Each port of a 100G switch needs a housing that guides a QSFP28 module, holds it and shields it. The datum is the middle of its mouth on the board's top, y rearward. The standard fixes the inside at 18.65 x 8.8 mm, the floor at z 0.6, a stop for the module at y 47.5, and retention on its shoulders 29.9 mm ahead of that.

The connector, 18.2 wide and 5.35 high, fills y 44.6 to 57.4. The 1.6 mm board has 1 mm holes at x ±9.45, y 14, 29, 46 and 56.5. The mouth passes a 20.45 x 10.3 mm opening in a 0.8 mm wall, behind which a conductive gasket must be squeezed to 2 mm. A heat sink's boss, 13.6 x 36 mm and centred at y 28, must reach the module from above, and its 6 mm wide spring clip needs a hold on both sides. Cable pull is 125 N; 20,000 a year.

Shield, spring and guide in one piece point to hard-rolled nickel silver, 0.25 mm, which makes good contact. It is blanked and wrapped round a mandrel on a multi-slide.

Six embossed feet, 0.35 mm high, plus the sheet put the floor at 0.6 mm. The floor is three straps, which leaves gaps for the tails. Eight tails with sprung eyes press into the board; a 125 N pull bends each with 15.6 x 0.525 / 0.06 = 137 MPa.

A tab hanging 1.4 mm from the roof stops the module. Two flaps, 5 x 7 mm and bent in by 4.5 degrees, catch its shoulders. Their tips stand 0.55 mm off the wall's line, so at 62.5 N each they need the module's flank as a prop; retention must be tested.

The roof opening gives the sink's boss 0.2 mm all round. Lanced catches hold the clip, and tabs that stand out 2.4 mm at y 2.8 back the gasket.

The part in FreeCAD (millimetres):

```python
"""Cage, about the underside of its mouth: z = 0 lies 0.35 over the board's top, on which the feet stand."""

import math

import FreeCAD as App
import Part
from FreeCAD import Vector

T = 0.8
BOARD_T = 1.6
CAGE_W, CAGE_H, CAGE_T, CAGE_R = 18.65, 8.8, 0.25, 0.2
CAGE_LIFT = 0.35  # QSFP: its floor lies 0.6 over the board and 2.9 under the middle of the card slot
CAGE_FOOT, CAGE_FEET = (3, 1.5, CAGE_LIFT), [(s * 7, y, 0) for s in (-1, 1) for y in (6.5, 21.5, 40.5)]  # embossed in the floor, they stand on the board
STOP_Y, STOP_W, STOP_DROP = 47.5, 10, 1.4
CAGE_L, FLAP_TIP, FLAP = STOP_Y + 10.4, STOP_Y - 29.9, (5, 7, 4.5)  # flap: width, length, rise
CAGE_SIDE, CAGE_TOP = CAGE_W / 2 + CAGE_T, CAGE_H + 2 * CAGE_T
CAGE_FLOORS, TAILS_Y, SKIRT = ((0, 12.9), (15.1, 27.9), (30.1, 43.5)), (14, 29, 46, 56.5), 0.7  # its walls stand clear of the board's tracks
TAIL_W = 1.2
TAIL_L = 2.05
TAIL_EYE = (1.3, 0.4)
GASKET_Y = T + 2
BACKER = (6.5, 2.5, 90)
RIDER_Y = 28
RIDER_L = 36
RIDER_BOSS = 13.6
CATCH = (2.6, 1.6, 20)
CATCH_Z = 6.2

X, Y, Z = Vector(1, 0, 0), Vector(0, 1, 0), Vector(0, 0, 1)


def plane(origin, x, normal):
    """Placement with its x and z axes along the given directions."""
    x, normal = Vector(*x), Vector(*normal)
    return App.Placement(Vector(*origin), App.Rotation(x, normal.cross(x), normal))


def folded(origin, along, t, r, start, corner, end):
    """Section of a folded sheet, by the corners of its middle line; it starts along the given direction and ends along z."""
    x, y = corner
    i, j = math.copysign(1, start[0] - x), math.copysign(1, end[1] - y)
    m, k = t / 2, r + t / 2

    def at(u, v):
        return origin + along * u + Z * v

    def bend(radius):
        d = radius * math.sqrt(0.5)
        return at(x + i * (k - d), y + j * (k - d))

    outer = [at(start[0], y - j * m), at(x + i * k, y - j * m), at(x - i * m, y + j * k), at(x - i * m, end[1])]
    inner = [at(x + i * m, end[1]), at(x + i * m, y + j * k), at(x + i * k, y + j * m), at(start[0], y + j * m)]
    return Part.Face(Part.Wire([
        Part.makeLine(outer[0], outer[1]),
        Part.Arc(outer[1], bend(r + t), outer[2]).toShape(),
        Part.makeLine(outer[2], outer[3]),
        Part.makeLine(outer[3], inner[0]),
        Part.makeLine(inner[0], inner[1]),
        Part.Arc(inner[1], bend(r), inner[2]).toShape(),
        Part.makeLine(inner[2], inner[3]),
        Part.makeLine(inner[3], outer[0]),
    ]))


def emboss(body, planes, t, length, width, h):
    """Ribs with walls at 45 degrees, raised from the given planes, their length along y."""
    r, a = width / 2, (length - width) / 2
    section = Part.makePolygon([
        Vector(-r - h, -a, 0), Vector(r + h, -a, 0), Vector(r, -a, h), Vector(-r, -a, h), Vector(-r - h, -a, 0),
    ])
    middle = Part.Face(section).extrude(Y * (2 * a))
    end = Part.makeCone(r + h, r, h, Vector(0, a, 0), Z, 180)
    rib = middle.multiFuse([end, end.rotated(Vector(0, 0, 0), Z, 180)]).removeSplitter()
    for p in planes:
        bump = rib.copy()
        bump.Placement = p
        body = body.fuse(bump).cut(bump.translated(p.Rotation.multVec(Z * -t)))
    return body


def lance(body, root, t, width, length, rise):
    """A tab that is cut on three sides and turned up; root lies in the sheet's middle, its y along the tab."""
    slot = Part.makeBox(width, length, t, Vector(-width / 2, 0, -t / 2))
    tab = slot.copy()
    slot.Placement = root
    tab.Placement = root.multiply(App.Placement(Vector(0, 0, 0), App.Rotation(X, rise)))
    return body.cut(slot).fuse(tab)


FLAPS = [plane((s * (CAGE_W + CAGE_T) / 2, FLAP_TIP - FLAP[1], CAGE_TOP / 2), (0, 0, s), (-s, 0, 0)) for s in (-1, 1)]
CATCHES = [plane((s * (CAGE_W + CAGE_T) / 2, RIDER_Y, CATCH_Z), (0, -s, 0), (s, 0, 0)) for s in (-1, 1)]
BACKERS = [root for s in (-1, 1) for root in (plane((s * CAGE_W / 4, GASKET_Y + CAGE_T / 2, CAGE_TOP - CAGE_T / 2), (1, 0, 0), (0, 0, 1)),
                                              plane((s * (CAGE_W + CAGE_T) / 2, GASKET_Y + CAGE_T / 2, CAGE_TOP / 2), (0, 0, -s), (s, 0, 0)))]

t, m = CAGE_T, CAGE_T / 2
side, roof = CAGE_SIDE - m, CAGE_TOP - m

cage = folded(Vector(0, 0, 0), X, t, CAGE_R, (0, roof), (side, roof), (side, SKIRT)).extrude(Y * CAGE_L)
for y0, y1 in CAGE_FLOORS:
    floor = folded(Vector(0, y0, 0), X, t, CAGE_R, (0.05, m), (side, m), (side, 1))
    cage = cage.fuse(floor.extrude(Y * (y1 - y0)))

x, w, c = CAGE_W / 2, TAIL_W / 2, 0.35
tip = -CAGE_LIFT - TAIL_L
r, a = TAIL_EYE[1] / 2, (TAIL_EYE[0] - TAIL_EYE[1]) / 2
z = -CAGE_LIFT - BOARD_T / 2
for y in TAILS_Y:
    tail = Part.Face(Part.makePolygon([
        Vector(x, y - w, SKIRT),
        Vector(x, y - w, tip + c),
        Vector(x, y - w + c, tip),
        Vector(x, y + w - c, tip),
        Vector(x, y + w, tip + c),
        Vector(x, y + w, SKIRT),
        Vector(x, y - w, SKIRT),
    ])).extrude(X * t)
    eye = Part.Face(Part.Wire([
        Part.Arc(Vector(x, y + r, z + a), Vector(x, y, z + a + r), Vector(x, y - r, z + a)).toShape(),
        Part.makeLine(Vector(x, y - r, z + a), Vector(x, y - r, z - a)),
        Part.Arc(Vector(x, y - r, z - a), Vector(x, y, z - a - r), Vector(x, y + r, z - a)).toShape(),
        Part.makeLine(Vector(x, y + r, z - a), Vector(x, y + r, z + a)),
    ])).extrude(X * t)
    cage = cage.fuse(tail.cut(eye))
cage = cage.removeSplitter()
cage = cage.fuse(cage.mirror(Vector(0, 0, 0), X)).removeSplitter()

cage = emboss(cage, [plane(at, (1, 0, 0), (0, 0, -1)) for at in CAGE_FEET], t, *CAGE_FOOT)
half = CAGE_W / 2 - 0.5
back = folded(Vector(-half, 0, 0), Y, t, CAGE_R, (CAGE_L - 1, roof), (CAGE_L + 0.5, roof), (CAGE_L + 0.5, SKIRT))
cage = cage.fuse(back.extrude(X * (2 * half))).removeSplitter()

# Opening that holds the heat sink's boss both ways; the module's stop hangs behind it
width, length = RIDER_BOSS + 0.4, RIDER_L + 0.4
cage = cage.cut(Part.makeBox(width, length, t, Vector(-width / 2, RIDER_Y - length / 2, CAGE_TOP - t)))
width, length = STOP_W + 0.8, STOP_Y + 0.8 - RIDER_Y
cage = cage.cut(Part.makeBox(width, length, t, Vector(-width / 2, RIDER_Y, CAGE_TOP - t)))
stop = folded(Vector(-STOP_W / 2, 0, 0), Y, t, CAGE_R, (STOP_Y + 1, roof), (STOP_Y + m, roof), (STOP_Y + m, CAGE_TOP - t - STOP_DROP))
cage = cage.fuse(stop.extrude(X * STOP_W)).removeSplitter()

for roots, size in ((FLAPS, FLAP), (CATCHES, CATCH), (BACKERS, BACKER)):
    for root in roots:
        cage = lance(cage, root, t, *size)

result = cage.removeSplitter()
Part.show(result)
```
